- Keeps trousers and shoelaces off the chain at a tricycle's chainring. Turns with the crank.
- Datum: the crank axis and the chainring's outer face.
- Chain: reaches 81.3 mm from the axis and stands 2.6 mm out from the face.
- Crank arm: its inner side is 9 mm out. Two bosses join it to the ring, 16 mm in radius on the axis, and 9 mm in radius at 46 mm along the arm.
- Chainring: 2 mm steel with five 3.2 mm holes on a 58 mm radius, the first 36 degrees from the arm.
- Loads: brushes and knocks from a shoe.
- Sun, rain, chain oil.
- 1,500 a year.

All the room is the 6.4 mm between chain and crank arm, so the guard is a thin disc, 2.5 mm thick, with its back 5 mm out from the ring. At 170 mm across it stands 3.7 mm past the chain all round.

It is injection moulded in ASA, which stands sunlight. One shot makes the disc and five pegs that reach back to the ring, each with a 2.3 mm hole for a tapping screw from behind.

Five arms with open windows save plastic, and one window lets the crank's outer boss through. The 34 mm hole clears the inner one.

So thin a disc would flap, so a 1 mm bead runs round the rim and along each arm, hollowed by the same 1 mm behind. The wall stays 2.5 mm but for the bead's sloping sides, where it thins to 1.6 mm. Nothing is thick enough to leave sink marks, and 0.5 mm remains to the crank arm.

CAD program (FreeCAD, mm):

```python
"""Chain guard. z = 0 is the disc's back, 5 mm out from the chainring's outer face; z points to the crank arm, which lies along x."""

import FreeCAD as App
import Part
from FreeCAD import Vector
from math import asin, cos, degrees, radians, sin, tan


def polar(r, angle, z=0):
    return Vector(r * cos(radians(angle)), r * sin(radians(angle)), z)


GUARD_D, GUARD_T, GUARD_LIFT, GUARD_SCREW_R, ARMS, ARM_W, WINDOW_R = 170, 2.5, 5, 58, 5, 17, 64
ORIGIN, Z_AXIS = Vector(0, 0, 0), Vector(0, 0, 1)


def upright_edges(shape):
    """Edges parallel to z, in order of x."""
    edges = [e for e in shape.Edges if abs(e.tangentAt(e.FirstParameter).z) > 0.999]
    return sorted(edges, key=lambda e: e.CenterOfMass.x)


def ring_window():
    half = 180 / ARMS
    apex, corner = ARM_W / 2 / sin(radians(half)), half - degrees(asin(ARM_W / 2 / WINDOW_R))
    start, tip, end = polar(WINDOW_R, corner), Vector(apex, 0, 0), polar(WINDOW_R, -corner)
    outline = Part.Wire([
        Part.LineSegment(start, tip).toShape(),
        Part.LineSegment(tip, end).toShape(),
        Part.Arc(end, Vector(WINDOW_R, 0, 0), start).toShape(),
    ])
    window = Part.Face(outline).extrude(Vector(0, 0, GUARD_T))
    window = window.makeFillet(15, upright_edges(window)[:1])
    return window.makeFillet(3, upright_edges(window)[-2:])


guard = Part.makeCylinder(GUARD_D / 2, GUARD_T).cut(Part.makeCylinder(17, GUARD_T))
window = ring_window()
for k in range(ARMS):
    guard = guard.cut(window.rotated(ORIGIN, Z_AXIS, k * 360 / ARMS))
top = max(guard.Faces, key=lambda f: f.CenterOfMass.z)
guard = guard.makeFillet(1.2, top.Edges)

# a bead on each arm, and one round the rim
slope = tan(radians(30))
rim_bead = Part.makeCone(GUARD_D / 2 - 4, GUARD_D / 2 - 4 - slope, 1).cut(
    Part.makeCone(WINDOW_R + 4, WINDOW_R + 4 + slope, 1)
)

inner, outer = Vector(40 - 9, 0, 0), Vector(40 + 9, 0, 0)
section = Part.makePolygon([
    inner + Vector(0, -3, 0),
    inner + Vector(0, 3, 0),
    inner + Vector(0, 3 - slope, 1),
    inner + Vector(0, -3 + slope, 1),
    inner + Vector(0, -3, 0),
])
arm_bead = Part.Face(section).extrude(outer - inner).multiFuse([
    Part.makeCone(3, 3 - slope, 1, inner, Z_AXIS, 180).rotated(inner, Z_AXIS, 90),
    Part.makeCone(3, 3 - slope, 1, outer, Z_AXIS, 180).rotated(outer, Z_AXIS, -90),
]).removeSplitter()

arm_angles = [180 / ARMS + k * 360 / ARMS for k in range(ARMS)]
arm_beads = [arm_bead.rotated(ORIGIN, Z_AXIS, angle) for angle in arm_angles]
for bead in [rim_bead] + arm_beads:
    guard = guard.fuse(bead.translated(Vector(0, 0, GUARD_T))).cut(bead)

screws = [polar(GUARD_SCREW_R, angle, -GUARD_LIFT) for angle in arm_angles]
bosses = [Part.makeCone(3, 3.15, GUARD_LIFT, screw) for screw in screws]
holes = [Part.makeCylinder(1.15, GUARD_LIFT + GUARD_T, screw) for screw in screws]

result = guard.multiFuse(bosses).cut(holes).removeSplitter()
Part.show(result)
```
